- Holds the closing link of a protective switch, and lets it go on a trip.
- Datum: axle centre (y, z), contact arm's mid-plane (x), in mm.
- Axle: 2.5. A 2.5 rod at (6.8, 5.5) couples neighbouring latches.
- Link: 2 mm steel wire across the plane at (0, 7.5), pressed down with about 50 N. Released, it runs 4.5 down a slot, 55° below +y.
- Contact lever, x 0.95 to 3.95: back edge at y −3.1.
- Contact arm, x ±0.75: edge at y −2, from z −12.3 to −17.6.
- Tripped by a 2 mm striker moving toward +y at z −14.5, or a bimetal strip pushing toward −y near z 5.5.
- After 10° it must knock the arm open.
- Return spring: 2.7 across, 7.5 long, standing at x 0.6, (6, −6).
- Case boss round the axle: ends at x −4.15.
- Arcs nearby.
- 10,000 yearly.

Support, trigger and hammer go into one moulding. PBT with 30% glass is stiff and insulates, but the plain grade burns. With arcs nearby it must be a flame-retardant grade, UL 94 V-0.

The body is a 3 mm plate beside the arm, from x −0.95 to −3.95. Its ledge lies at z 6.5, right under the link, and ends 0.4 mm past the link's centre. The link stands straight above the axle, so its thrust runs through the axle and doesn't turn the latch; only friction and the return spring resist a trip. The ledge has passed the link's centre after 0.4 / 6.5 rad, about 3.5°.

Three tabs cross the mid-plane to x 2.05. A heel rests on the lever's back edge and sets the latched position. A lug with a small peg seats the spring. The paddle stands in the striker's way, angled so that it meets the arm's edge flat after 10°.

A 6.1 mm boss round the coupling rod gives the bimetal its target. The rod's seat is hexagonal, so its flats yield as the rod is pressed in.

The part in CadQuery (millimetres):

```python
"""Latch. Its prop stands under the link, and its heel rests on the lever's back. The striker hits its paddle, or the bimetal pushes the boss of its rod; the paddle then kicks the contact arm."""

import math
import cadquery as cq

rod_d = 2.5
rod_play = 0.2
rod_grip = 0.03
link_seat = (0, 7.5)
trip_pin = (6.8, 5.5)
link_d = 2
slot_angle = -55
slot_l = 4.5
latch_bite = 0.4
arm_t = 1.5
lever_t = 3
lever_gap = 0.2
lever_back = -3.1
latch_turn = 10
trip_boss = 6.1
lever_x = arm_t / 2 + lever_gap
trip_spring_d = 2.7
latch_spring_at = (0.6, 6, -6)


def outline(points):
    """A polygon; a third number rounds that corner."""
    corners = [p[:2] for p in points]
    sketch = cq.Sketch().polygon(corners + corners[:1])
    for p in points:
        if len(p) == 3:
            corner = cq.selectors.NearestToPointSelector((p[0], p[1], 0))
            sketch = sketch.vertices(corner).fillet(p[2]).reset()
    return sketch


def polar(r, angle, centre=(0, 0)):
    return centre[0] + r * math.cos(math.radians(angle)), centre[1] + r * math.sin(math.radians(angle))


def swung(points, angle, centre=(0, 0)):
    """Points turned about the origin, which then goes to centre."""
    return [polar(math.hypot(u, v), math.degrees(math.atan2(v, u)) + angle, centre) for u, v in points]


arm_front, paddle_zs = -2, (-13, -16.8)

(x, y, z), prop = latch_spring_at, link_seat[1] - link_d / 2
paddle = swung([(arm_front, paddle_zs[1]), (arm_front - 1.5, paddle_zs[1]), (arm_front - 1.5, paddle_zs[0]), (arm_front, paddle_zs[0])], -latch_turn)
lug = [(y - 1.7, z), (y + 1.5, z), (y + 1.5, z - 1.5), (y - 1.7, z - 1.5)]
heel = [(lever_back, prop), (lever_back - 1.5, prop), (lever_back - 1.5, prop - 2.5), (lever_back, prop - 2.5)]
profile = outline([
    (-3, -3, 2.5), (1.7, -3, 1), (1.7, -10.5, 1), paddle[3], paddle[2], paddle[1], paddle[0], (4.3, -13, 2), (y + 1.5, z - 1.5), (y + 1.5, 4), (4.4, 4), (4.4, 2.3, 1),
    (1.3, 2.6, 1), (latch_bite, prop), *heel[1:3], (-3, 2, 1),
])
link_hole = swung([polar(slot_l - 0.5, slot_angle, link_seat)], -latch_turn)[0]

part = (
    cq.Workplane("YZ", origin=(-lever_x, 0, 0))
    .placeSketch(profile).extrude(-lever_t)
    .moveTo(*trip_pin).circle(trip_boss / 2).extrude(-lever_t)
    .moveTo(*link_hole).circle((link_d + 0.4) / 2).cutBlind(-lever_t)
    .moveTo(y, z + 1).rect(trip_spring_d + 0.5, 2).cutBlind(-lever_t)
    .moveTo(0, 0).circle((rod_d + rod_play) / 2).cutBlind(-lever_t)
    # Hexagonal: the flats give way to the pressed rod, and the wall is not stretched.
    .moveTo(*trip_pin).polygon(6, 2 * (rod_d - rod_grip) / math.sqrt(3)).cutBlind(-lever_t)
)

for tab in (paddle, lug, heel):
    part = part.union(cq.Workplane("YZ", origin=(-lever_x, 0, 0)).polyline(tab).close().extrude(lever_t))

part = part.union(cq.Workplane("XY", origin=latch_spring_at).rect(1.3, 1.3).extrude(1))

result = part
```
